On a microphone mount's tilt joint, an M5 bolt pulls this nut with 800 N against a friction washer with a 5.5 mm bore. Taking the washer's outer face as zero, the nut works through a fork cheek that starts at 0.5 mm, has a 13 mm square window with 3 mm corners and, from 2.5 mm outward, a round recess of 18.5 mm; the cheek's outer face is at 3.5 mm and the bolt's end comes to 6 mm. It must not turn with the bolt, must pass up to 1.5 N m into the cheek, must still clamp as the washer wears, and is in plain view: 4,000 a year.

The nut must slide but not turn, so it is a square key under a round cap. I turn it from free-cutting steel, which threads cleanly, and mill the key.

The key is 12.9 mm square, 0.1 mm less than the window, with the same 3 mm corners. At 3.1 mm long it holds the cap 0.6 mm above the recess floor, and that is the allowance for wear. Its face presses on the washer over about 135 mm², or 6 MPa at 800 N.

The cap is 18 mm across, with 0.25 mm of play all round in the recess. It is domed to 2.9 mm, with a 0.6 mm rim. The M5 thread runs through key and cap, 6 mm in all, and the bolt ends flush in a small countersink.

The model, in FreeCAD:

```python
"""Pivot nut. It slides in the front cheek and squeezes the lug against the rear one, so neither cheek bends.

Z points outward from the underside of the cap, which lies 3.1 mm outside the washer's outer face.
"""

import math

import FreeCAD as App
import Part
from FreeCAD import Vector

EDGE = 0.4
LUG_T = 3
FRICTION_T = 0.5
CAP_D = 18
CAP_H = 2.9
CAP_RIM = 0.6
CAP_FLAT = 6
CAP_CROWN_R = 16
BOLT_D = 5
CAP_Z = 5.1
KEY_W = 13
KEY_R = 3
KEY_PLAY = 0.1
STACK_Z = LUG_T / 2 + FRICTION_T  # from the middle of the lug to the outside of a friction washer
KEY_H = CAP_Z - STACK_Z

crown_start = Vector(CAP_FLAT / 2, 0, CAP_H)
crown_end = Vector(CAP_D / 2, 0, CAP_RIM)
chord = crown_end - crown_start
sagitta = CAP_CROWN_R - math.sqrt(CAP_CROWN_R**2 - (chord.Length / 2) ** 2)
outward = Vector(-chord.z, 0, chord.x).normalize()
crown_mid = (crown_start + crown_end) * 0.5 + outward * sagitta

profile = Part.Wire([
    Part.makeLine(Vector(0, 0, 0), Vector(0, 0, CAP_H)),
    Part.makeLine(Vector(0, 0, CAP_H), crown_start),
    Part.Arc(crown_start, crown_mid, crown_end).toShape(),
    Part.makeLine(crown_end, Vector(CAP_D / 2, 0, 0)),
    Part.makeLine(Vector(CAP_D / 2, 0, 0), Vector(0, 0, 0)),
])
cap = Part.Face(profile).revolve(Vector(0, 0, 0), Vector(0, 0, 1), 360)

key_side = KEY_W - KEY_PLAY
key = Part.makeBox(key_side, key_side, KEY_H, Vector(-key_side / 2, -key_side / 2, -KEY_H))
upright = [e for e in key.Edges if abs(e.Vertexes[0].Z - e.Vertexes[-1].Z) > KEY_H / 2]
key = key.makeFillet(KEY_R, upright)

bolt_hole = Part.makeCylinder(BOLT_D / 2, KEY_H + CAP_H + 2, Vector(0, 0, -KEY_H - 1))  # M5
countersink = Part.makeCone(BOLT_D / 2, BOLT_D / 2 + EDGE, EDGE, Vector(0, 0, CAP_H - EDGE))
nut = cap.fuse(key).cut(bolt_hole).cut(countersink)

result = nut
Part.show(result)
```
